This is the centre link of a horse's bit. It lies on the tongue and joins two steel side bars, each ending in an eye that is closed through the link at assembly.

Measured from the link's centre, with x along the mouthpiece:
- Under pull, the eyes' centres lie at x = ±18 mm. Both eyes lie flat in the xy plane.
- Each eye is 20 mm outside with a 9.5 mm hole. The front that passes through the link is 5.25 mm thick along x and about 6 mm along z, with edges of R2.
- Each bar folds about an axis along y, at least 45° either way.
- A pull of 400 N along x may leave no set; at 1.5 kN nothing may part.
- It should warm quickly, look golden for years of chewing and buffing, and contain no lead.
- No sharp edges, and no narrow ridge on the tongue.
- 5,000 a year.

The colour has to survive chewing, so the link is solid, unplated metal. I choose tin bronze CuSn10: ordered lead-free, golden and a good partner for steel eyes. Since the eyes are closed through it, the link can be one piece without a seam.

It is an olive, 36 mm long and 12.5 by 15 mm at the middle, which gives the tongue a blunt surface. Two parallel holes along y, 20 mm apart, let both bars fold in one plane. At 7.5 mm they leave the 5.25 by 6 mm eye front room to turn. The ends narrow to pass through the 9.5 mm eyes, yet keep 18 − 13.75 = 4.25 mm of bronze beyond each hole. I estimate 75 MPa there at 400 N, against a yield of about 130; a pull test must confirm it.

Investment casting forms the curved body and both holes together. The hole edges are rounded to R1.6, for the tongue and for the eyes that slide over them.

The model, in FreeCAD:

```python
"""Lozenge. An olive with a rounded cross hole for each eye."""

import FreeCAD as App
import Part
from FreeCAD import Vector

LOZENGE_L, LOZENGE_W, LOZENGE_H = 36, 12.5, 15
HOLE_D, HOLE_PITCH, HOLE_ROUND = 7.5, 20, 1.6
LOZENGE_END = [(-LOZENGE_L / 2, 0, 0), (-17, 4, 7.5), (-14.5, 6.5, 13), (-10.5, 8.5, 14.7), (-5, 11.5, 14.9)]
LOZENGE_ROWS = [*LOZENGE_END, (0, LOZENGE_W, LOZENGE_H), *[(-x, w, h) for x, w, h in reversed(LOZENGE_END)]]


def guide_curve(rows, tangents):
    """A cubic spline through the rows, with its end derivatives equal to the tangents."""
    points = [Vector(*row) for row in rows]
    chords = [b - a for a, b in zip(points, points[1:])]
    spans = [chord.Length for chord in chords]

    # Relax the inner derivatives until the curvature is continuous at every row
    slopes = [tangents[0], *[Vector() for _ in points[1:-1]], tangents[1]]
    for _ in range(80):
        for i in range(1, len(points) - 1):
            a, b = spans[i - 1], spans[i]
            pull = chords[i - 1] * (3 / a**2) + chords[i] * (3 / b**2)
            slopes[i] = (pull - slopes[i - 1] * (1 / a) - slopes[i + 1] * (1 / b)) * (0.5 / (1 / a + 1 / b))

    poles, knots = [points[0]], [0.0]
    for i, span in enumerate(spans):
        poles += [points[i] + slopes[i] * (span / 3), points[i + 1] - slopes[i + 1] * (span / 3), points[i + 1]]
        knots.append(knots[-1] + span)
    mults = [4] + [3] * (len(knots) - 2) + [4]
    curve = Part.BSplineCurve()
    curve.buildFromPolesMultsKnots(poles, mults, knots, False, 3)
    return curve


def oval_loft(rows, tangents, steps=28):
    """A smooth body along x, lofted through ovals that follow the rows."""
    guide = guide_curve(rows, tangents)
    sections = []
    for point in guide.discretize(Number=steps + 1):
        x, width, height = (round(size, 4) for size in point)
        if width:
            oval = Part.Ellipse(Vector(x, 0, height / 2), Vector(x, -width / 2, 0), Vector(x, 0, 0))
            sections.append(Part.Wire(oval.toShape()))
        else:
            sections.append(Part.Vertex(x, 0, 0))
    return Part.makeLoft(sections, True, False, False, 8)


nose = Vector(0, 1, 1.8).normalize()
holes = [
    Part.makeCylinder(HOLE_D / 2, 2 * LOZENGE_W, Vector(x, -LOZENGE_W, 0), Vector(0, 1, 0))
    for x in (-HOLE_PITCH / 2, HOLE_PITCH / 2)
]
lozenge = oval_loft(LOZENGE_ROWS, [nose, -nose]).cut(holes)

rims = [
    edge
    for face in lozenge.Faces
    if isinstance(face.Surface, Part.Cylinder)
    for edge in face.Edges
    if isinstance(edge.Curve, Part.BSplineCurve)
]
result = lozenge.makeFillet(HOLE_ROUND, rims)
Part.show(result)
```
